Behind a robot joint's motor, one small carrier must centre the end of a turning cable tube and hold the read head that senses two encoder rings. Datum: the joint's axis; z = 0 is the carrier's underside.
- It stands on three M2.5 hexagon spacers, 23.5 mm from the axis at 60°, 180° and 300°; further spacers screw on from above.
- Tube bearing: Ø15, with a Ø16.5 flange that rests on top.
- Read head at 120°: its 6 mm wide body hangs through the carrier, from 10 to 16.5 mm from the axis. Its foot lies on top, with two M2 screws 15 mm from the axis, 24° to each side.
- A brake solenoid, 10 mm wide, passes at 0°, from 10.5 to 18.5 mm out.
- Loads are slight; position matters.
- 40 a year.

Bearing and read head should sit in the same piece, because the gap between ring and head depends on both. A flat plate does it: laser-cut from 3 mm aluminium, then reamed and drilled in one jig so that the holes agree.

Three arms run to the spacers, 6 mm wide at their tips and broader toward the bearing. Between them the edge draws in to 9.8 mm from the axis, which passes the solenoid with 0.7 mm to spare and still leaves 2.3 mm round the bearing.

At 120° the plate grows into a fork instead. Its slot is 6.4 mm wide and open outward, so the head's body drops in with 0.2 mm a side. The two prongs carry M2 threads through the full 3 mm, one and a half diameters.

The seat is reamed to 14.99 mm, a light press for the bearing, whose flange sets its height. Plain 2.9 mm holes let the upper spacers' studs clamp the plate. They also leave it 0.2 mm of play each way, so they don't centre it: slide the bearing onto the tube with the upper spacers loose, let the standing tube set the plate, and only then tighten them.

The model, in CadQuery:

```python
"""Large encoder bridge."""

import math
import cadquery as cq

CUT_PLAY = 0.2
READER_AT = 120
FOOT_SPREAD = 24
READER_R = 15
READER_WIDE = 6
POSTS, BRIDGE, BRIDGE_HUB, BRIDGE_ARM = (60, 180, 300), 3, 9.8, 6
GUIDE_OUT = 15
BOARD_CIRCLE = 47       # circle of the board's posts
CLEAR = 2.9             # for M2.5
FOOT_THREAD = 2


def sin(a):
    return math.sin(math.radians(a))


def cos(a):
    return math.cos(math.radians(a))


def polar(r, a):
    return r * cos(a), r * sin(a)


def turned(points, a):
    return [(x * cos(a) - y * sin(a), x * sin(a) + y * cos(a)) for x, y in points]


def foot_screws(r, angle=0):
    return [polar(r, angle + side * FOOT_SPREAD) for side in (-1, 1)]


def board_posts():
    return [polar(BOARD_CIRCLE / 2, a) for a in POSTS]


def encoder_bridge():
    """Three arms to the posts, the seat of the cable tube's bearing, and a forked lobe for the read head."""
    tip, half, slot = BOARD_CIRCLE / 2 + BRIDGE_ARM / 2, BRIDGE_ARM / 2, READER_WIDE / 2 + CUT_PLAY
    end = READER_R + 2.5
    arm = [(tip, -half), (tip, half)]
    hollow = [(BRIDGE_HUB, -7), (BRIDGE_HUB, 7)]
    fork = [(end, -9), (end, -slot), (BRIDGE_HUB, -slot), (BRIDGE_HUB, slot), (end, slot), (end, 9)]
    corners = []
    for a in POSTS:
        corners += turned(arm, a) + turned(fork if a + 60 == READER_AT else hollow, a + 60)
    bridge = cq.Workplane("XY").polyline(corners).close().extrude(BRIDGE)

    # each kind of corner has its own distance from the axis
    for corner, radius in (
        (arm[0], half - 0.1),
        (hollow[0], 3),
        (fork[0], 2),
        (fork[1], 0.5),
        (fork[2], 0.5),
    ):
        r = math.hypot(*corner)
        bridge = (
            bridge.edges("|Z")
            .filter(lambda e: abs(math.hypot(e.Center().x, e.Center().y) - r) < 1e-3)
            .fillet(radius)
        )

    return (
        bridge.faces(">Z").workplane(origin=(0, 0, BRIDGE))
        .hole(GUIDE_OUT - 0.01)
        .pushPoints(board_posts()).hole(CLEAR)
        .pushPoints(foot_screws(READER_R, READER_AT)).hole(FOOT_THREAD)
    )


result = encoder_bridge()
```
